When a pool robot's pump stops, its debris must not fall back out of the filter. This flap closes the rising inlet duct and opens with the flow.

Datum: the pivot axis, across the duct; the flap lies level when shut. The duct is 197 mm wide inside at the axis and narrows evenly to 196.2 mm at its front wall. Its front wall stands 38.8 mm ahead of the axis, its back wall 3.1 mm behind. The side walls are 2.4 mm thick and have bearing slots 4.25 mm wide. A ledge on the front wall has its top 5 mm below the axis and begins 35.2 mm ahead of it.

A wire spring, 5.7 mm in outer diameter, sits round the axis from 90.4 to 95.3 mm left of the middle. One leg presses down on the flap with 3 N·mm. Open by 80°, at least 22 mm must stay free for leaves. The pump gives 0.02 bar. We build 40,000 a year.

A PP moulding is light and stands chlorine. PP floats, so it wouldn't fall shut by itself, and the spring does that.

The blade is 195.4 mm wide and reaches 38.2 mm forward. That leaves 0.8 mm at each side by the axis, 0.4 at each side of the tip and 0.6 in front, and its edge lies 3 mm on the ledge. It is 2.15 mm thick, with its underside at ledge height and its top just under the coil, where the spring's leg lies on it. A web joins the blade to the pivot rod and stiffens it along its width. The web stops short of the spring, and a notch in the blade makes room for the coil.

The rod is 3.9 mm thick and 202 mm long, so it reaches through both side walls. At 80° the blade's tip stands 11.6 mm ahead of the axis, which leaves 27 mm free. To lift it takes about 3 N·mm over 195 x 38 x 19 mm³, or some 20 Pa of the pump's 2,000.

The part in CadQuery (millimetres):

```python
"""Inlet flap. About its pivot, shut."""

import cadquery as cq

PIN_D = 4
HOOD_HALF = 101
HOOD_FRONT_Y = -129
FLAP_Y = -87.8
FLAP_DROP = 5
FLAP_SPRING_X = 95
FLAP_WIRE = 0.5
FLAP_COIL_R = 2.6
FLAP_TURNS = 7.25
FLAP_PITCH = 0.6

half, length, notch = HOOD_HALF - 3.3, FLAP_Y - HOOD_FRONT_Y - 3, FLAP_SPRING_X - FLAP_TURNS * FLAP_PITCH - 1.4

plate = (
    cq.Workplane("XY", origin=(0, 0, -FLAP_DROP))
    .polyline([(-half, 0), (-half, -length), (half, -length), (half, -4), (notch, -4), (notch, 0)])
    .close()
    .extrude(FLAP_DROP - FLAP_COIL_R - FLAP_WIRE / 2)
)
web = (
    cq.Workplane("YZ", origin=(-half, 0, 0))
    .polyline([(-1.95, 0), (-2.2, -FLAP_DROP), (1.2, -FLAP_DROP), (1.95, 0)])
    .close()
    .extrude(half + notch)
)
pin = cq.Workplane("XY").cylinder(2 * HOOD_HALF, PIN_D / 2 - 0.05).rotate((0, 0, 0), (0, 1, 0), 90)

result = plate.union(web).union(pin)
```
